Two of these reinforcements, 2,400 a year, spread the castor loads of a 310 kg vending machine into its base. Each lies on a 2 mm sheet floor, along the machine's depth. From the front frame's outer face and the castors' centreline, the castor bolts are M8 at 30 mm either side, at 20, 100, 620 and 700 mm back. They enter from below through a 3 mm castor plate and the floor, and nobody can hold a nut above. Three cross rails, 40 mm wide, sit on top, centred 138, 442 and 670 mm back. The floor is flat only to 45 mm outboard of the centreline, and the frames leave room from 2 to 718 mm. On uneven ground one castor may carry 1,520 N, with its wheel 36 mm off the swivel axis in any direction.

The front castor is the hard case. With its wheel trailing forward, the load acts 24 mm back, and the first rail's near face is at 118 mm, so the lever is 94 mm. That bends the pad with 1,520 x 94 = 143 N m.

A strip 90 mm wide and 10 mm thick has a section modulus of 1,500 mm³ and sees 95 MPa, well inside S235's 235 MPa. At 6 mm it would see 265 MPa and yield. Ten millimetres also gives an M8 thread 1.25 diameters, so the bolts screw straight into the pad without nuts.

I laser cut the strip 712 mm long, which leaves 2 mm to the frame at each end, round its corners by 3 mm and tap eight M8 holes. It is welded to floor and rails, then powder coated with the threads masked.

The part in FreeCAD (millimetres):

```python
"""Castor pad."""

import FreeCAD as App
import Part
from FreeCAD import Vector

DEPTH = 720
PAD_W = 90
PAD_T = 10
CASTOR_YS = (60, 660)
CASTOR_PITCH = (60, 80)
CASTOR_BOLTS = [(u * CASTOR_PITCH[0] / 2, y + v * CASTOR_PITCH[1] / 2) for y in CASTOR_YS for u in (-1, 1) for v in (-1, 1)]

plate = Part.makeBox(PAD_W, DEPTH - 8, PAD_T, Vector(-PAD_W / 2, 4, 0))
corners = [e for e in plate.Edges if e.BoundBox.ZLength > PAD_T / 2]
plate = plate.makeFillet(3, corners)

holes = [Part.makeCylinder(8 / 2, PAD_T + 2, Vector(x, y, -1)) for x, y in CASTOR_BOLTS]
plate = plate.cut(holes)

result = plate
Part.show(result)
```
